- Holds two linear ball bushings in line on one guide rod of a lifting carriage.
- Datum: the carriage plate's top, on the rod's axis. The plate is 8 mm thick, with a 29.5 mm clearance hole for the bushing and four 4.8 mm screw holes on a 38 mm circle.
- Each bushing is 28 mm in diameter and 70 mm long. A flange at mid-length is 6 mm thick and 37 mm square, with four 4.5 mm holes on a 38 mm circle.
- The lower bushing's flange lies on the plate. The upper bushing may end no higher than 120 mm.
- A mast tube's surface passes 30 mm from the rod's axis.
- At full lift the sleeve rises through a window in the tower's top plate, whose edge is 28 mm from the rod's axis.
- Side loads of up to 770 N on the upper bushing and 710 N, opposed, on the lower.
- The stack must be able to shift on the plate before tightening.
- Clean, dry space. 120 a year.

Two bushings only share a rod well if one bore lines them up. So the sleeve is a plain tube in 6061, bored right through to 28.03 mm in one chucking.

Each bushing puts 32 mm of its body into the sleeve. At 67 mm long, the sleeve leaves 3 mm between the two, so the flanges seat first. The bushings' centres are then 73 mm apart, and the upper one ends at 111 mm, within the limit. The side load presses the bore with 770 / (28 × 32) = 0.9 MPa on average. It acts at the bushing's centre, 19 mm from the middle of the 32 mm seat, so at the bore's mouth the pressure can reach 0.86 × (1 + 6 × 19 / 32) = 3.9 MPa, even if the flange takes none of the tilt. Aluminium carries that easily.

Four M4 threads, 13 mm deep, are tapped in each end on the 38 mm circle. The lower screws pass through plate and flange into the sleeve, so the whole stack can slide until they are tight. The outside is 48 mm, which leaves 3 mm of metal on both sides of the threads, 6 mm to the mast and 4 mm to the edge of the top plate's window.

The model, in OpenSCAD:

```openscad
// Bushing sleeve. z = 0 is its lower end, on the lower bushing's flange, 6 above the carriage plate's top.

$fn = 96;

SLEEVE_L = 67;
SLEEVE_D = 48;
BORE_D = 28.03;
EDGE = 0.5;

PITCH = 0.7;  // M4
BUSH_BOLTS = [for (k = [0:3]) 38 / 2 * [cos(45 + 90 * k), sin(45 + 90 * k)]];
eps = 0.01;

// Blind tapped hole, down from z = 0: thread m over depth, then the core drill with its 118 degree point.
module tapped(m, depth) {
    r = (m - PITCH) / 2;
    drilled = depth + 3 * PITCH;
    rotate_extrude()
        polygon([
            [0, eps], [0, -drilled - r / tan(59)],
            [r, -drilled], [r, -depth],
            [m / 2, -depth], [m / 2, eps]
        ]);
}

// Turned tube; each outer corner of its half section has a lead-in chamfer.
module sleeve(d, bore, length, edge) {
    ro = d / 2;
    ri = bore / 2;
    rotate_extrude()
        polygon([
            [ri + edge, 0], [ro - edge, 0],
            [ro, edge], [ro, length - edge],
            [ro - edge, length], [ri + edge, length],
            [ri, length - edge], [ri, edge]
        ]);
}

module bush_holes() {
    for (p = BUSH_BOLTS)
        translate(p) tapped(4, 13);
}

difference() {
    sleeve(SLEEVE_D, BORE_D, SLEEVE_L, EDGE);  // it lines up both bushings of a rod
    translate([0, 0, SLEEVE_L]) bush_holes();
    rotate([180, 0, 0]) bush_holes();
}
```
